The last gear of a micro steering servo also forms its output shaft. Heights are from the wheel's underside.

- Drive: 7-tooth pinion, module 0.45, 20°, shift +0.33, 4.26 mm over tips, at 6.4 mm centres; it reaches 3.3 mm up. Reduction 3:1.
- Sensor shaft: turns with this gear. 1.3 mm diameter, end at 3.65; its last 1.8 mm has a flat leaving 1.0 mm.
- Below: a gear running loose on the sensor shaft ends 0.1 mm under this wheel; the drive pinion's own wheel lies 0.25 mm under it.
- Cover: nylon, ceiling at 3.95, chamber radius 5.2, bearing bore 4.36 from there to 5.05.
- Stop: a 140° rib hangs from the ceiling to 2.05, between radii 2.25 and 3.2. It is centred opposite the sensor's flat and must stop the gear at ±95°.
- Steering hub: 25 splines, 4.2 mm across, 0.2 deep, from 5.05 to 8.45, held by a 2 mm tapping screw.

Stall torque is 0.167 N m and occurs often. It runs greased, in dusty surroundings. Make 200,000 a year.

At stall the teeth carry 0.167 / 0.0048 = 35 N over 3.3 mm of shared face. I estimate about 60 MPa at the root, close to acetal's 65 MPa yield, so the roots are full rounds and the strength is to be tested. Acetal also runs well on the cover's bore, and one moulding gives wheel, journal and spline together.

The wheel has 21 teeth, 10.1 mm over tips. A 1.8 mm deep recess in its top takes the cover's rib, and a 30° lug bridges it: 360 - 140 - 30 leaves 95° each way. A narrow ring on top takes the thrust with 0.1 mm of end play.

The bore is round for 2.05 mm, then keyed for 1.6 mm with two crush ribs that remove play from the sensor reading. It stops on the shaft's end, 0.8 mm below the 1.6 mm screw hole. The gate sits in a well underneath.

CAD program (CadQuery, mm):

```python
"""Output gear."""

import math
import cadquery as cq

lead_in = 0.3
pin_lead_in = 0.2
clear = 0.2  # the key is this much shorter than the sensor shaft's flat
tower_z = 21.6
collar_h = 0.3
tower_wall = 0.8
ceiling_z = tower_z - tower_wall
out_wheel = (21, 0.45, -0.11, 8.4, 10.1)  # z, module, shift, root_d, tip_d
pressure_angle, backlash = 20, 0.03  # each tooth is thinned by half the backlash
end_play = 0.1
wheel_gap = 0.25
a_face, b_face, c_face, out_face = 0.8, 0.8, 1.6, 3.65
a_z = 12.9
b_z = a_z + a_face + wheel_gap
c_z = b_z + b_face + wheel_gap
out_z = c_z + c_face + wheel_gap
out_gate_r, out_well_d, out_well_depth = 2.7, 1.6, 0.4
spline_d, spline_teeth, spline_depth, shaft_top = 4.2, 25, 0.2, 25.3
journal_d = 4.3
horn_hole, horn_hole_depth = 1.6, 4.0  # for a 2 mm tapping screw
rim_r, land_r, recess = 3.3, 4.0, 1.8
crush, crush_r = 0.04, 0.2  # crush ribs, which take out the play of a fit
lug_angle = 30
stop_play = 0.1
pot_shaft_d = 1.3
pot_flat = 1.0
pot_flat_length = 1.8
pot_shaft_top = 20.5


def polar(r, angle):
    return r * math.cos(angle), r * math.sin(angle)


def gear_outline(teeth):
    """Involute spur teeth, with one full round from flank to flank at each root. A tooth points along +x."""
    z, m, shift, root_d, tip_d = teeth
    alpha = math.radians(pressure_angle)
    base_r, root_r, tip_r = m * z / 2 * math.cos(alpha), root_d / 2, tip_d / 2
    pitch = 2 * math.pi / z

    def half(r):
        roll = math.acos(base_r / r)
        thickness = math.pi / 2 + 2 * shift * math.tan(alpha) - backlash / (2 * m)
        return thickness / z + math.tan(alpha) - alpha - math.tan(roll) + roll

    def root_under(r):
        roll, gap = math.acos(base_r / r), pitch / 2 - half(r)
        return r * (math.cos(roll) - math.sin(gap)) / math.cos(gap + roll)

    foot_r = min((max(base_r, root_r) + m * k / 200 for k in range(200)), key=lambda r: abs(root_under(r) - root_r))
    radii = [foot_r + (tip_r - foot_r) * t for t in (0, 0.08, 0.25, 0.5, 0.75, 1)]
    outline = cq.Workplane("XY").moveTo(*polar(foot_r, -half(foot_r)))
    for k in range(z):
        mid = k * pitch
        outline = (
            outline.spline([polar(r, mid - half(r)) for r in radii[1:]], includeCurrent=True)
            .threePointArc(polar(tip_r, mid), polar(tip_r, mid + half(tip_r)))
            .spline([polar(r, mid + half(r)) for r in radii[-2::-1]], includeCurrent=True)
            .threePointArc(polar(root_r, mid + pitch / 2), polar(foot_r, mid + pitch - half(foot_r)))
        )
    return outline.close()


def toothed(teeth, face):
    """A spur gear. The upper ends of its teeth are chamfered at 45 degrees."""
    z, module, shift, root_d, tip_d = teeth
    top_r = (tip_d - module) / 2
    return gear_outline(teeth).extrude(face).intersect(cq.Workplane(obj=cq.Solid.makeCone(top_r + face, top_r, face)))


def sector(inner_r, outer_r, middle, angle):
    """A part of a ring, angle wide about the direction middle."""
    start, mid, end = (math.radians(middle + t * angle) for t in (-0.5, 0, 0.5))
    return (
        cq.Workplane("XY")
        .moveTo(*polar(inner_r, start))
        .threePointArc(polar(inner_r, mid), polar(inner_r, end))
        .lineTo(*polar(outer_r, end))
        .threePointArc(polar(outer_r, mid), polar(outer_r, start))
        .close()
    )


land_z, spline_z, top = ceiling_z - end_play - out_z, tower_z + collar_h - out_z, shaft_top - out_z
bore_r, bore_depth, key_length = pot_shaft_d / 2, pot_shaft_top - out_z, pot_flat_length - clear

# Wheel, with a thrust land on its rim; the stop lug bridges the recess, and the gate lies in a well opposite it
land = cq.Workplane("XY", origin=(0, 0, out_face)).circle(land_r).circle(rim_r).extrude(land_z - out_face)
stop_recess = (
    sector(journal_d / 2, rim_r, 180, 360 - lug_angle)
    .extrude(recess)
    .faces("<Z")
    .edges()
    .fillet(stop_play)
    .translate((0, 0, out_face - recess))
)
well = cq.Solid.makeCone(out_well_d / 2, out_well_d / 2 - out_well_depth / 2, out_well_depth, cq.Vector(-out_gate_r, 0, 0))
gear = toothed(out_wheel, out_face).union(land).cut(stop_recess).cut(well)

# Journal and spline
journal = cq.Workplane("XY", origin=(0, 0, out_face)).circle(journal_d / 2).extrude(spline_z - out_face)
step = 2 * math.pi / spline_teeth
tooth = ((-0.44, spline_depth), (-0.1, 0), (0.1, 0), (0.44, spline_depth))
spline = (
    cq.Workplane("XY", origin=(0, 0, spline_z))
    .polyline([polar(spline_d / 2 - sunk, (k + t) * step) for k in range(spline_teeth) for t, sunk in tooth])
    .close()
    .extrude(top - spline_z)
    .intersect(cq.Workplane(obj=cq.Solid.makeCone(spline_d / 2 - lead_in + top, spline_d / 2 - lead_in, top)))
)
gear = gear.union(journal).union(spline)

# Horn screw hole
gear = gear.cut(
    cq.Workplane("XY", origin=(0, 0, top)).circle(horn_hole / 2).extrude(-horn_hole_depth)
).cut(
    cq.Solid.makeCone(horn_hole / 2, horn_hole / 2 + pin_lead_in, pin_lead_in, cq.Vector(0, 0, top - pin_lead_in))
)

# The bore fits the sensor shaft all round and stops on its end, clear of the gear below. Deep in it is a key with two crush ribs
flat_x = pot_flat - bore_r
key_section = (
    cq.Sketch()
    .circle(bore_r)
    .push([(flat_x + bore_r, 0)])
    .rect(2 * bore_r, 4 * bore_r, mode="s")
    .reset()
    .push([(flat_x - crush + crush_r, side * bore_r / 2) for side in (-1, 1)])
    .circle(crush_r, mode="s")
    .reset()
)
gear = (
    gear.cut(cq.Workplane("XY").circle(bore_r).extrude(bore_depth - key_length))
    .cut(cq.Solid.makeCone(bore_r + pin_lead_in, bore_r, pin_lead_in))
    .cut(cq.Workplane("XY", origin=(0, 0, bore_depth - key_length)).placeSketch(key_section).extrude(key_length))
)

result = gear
```
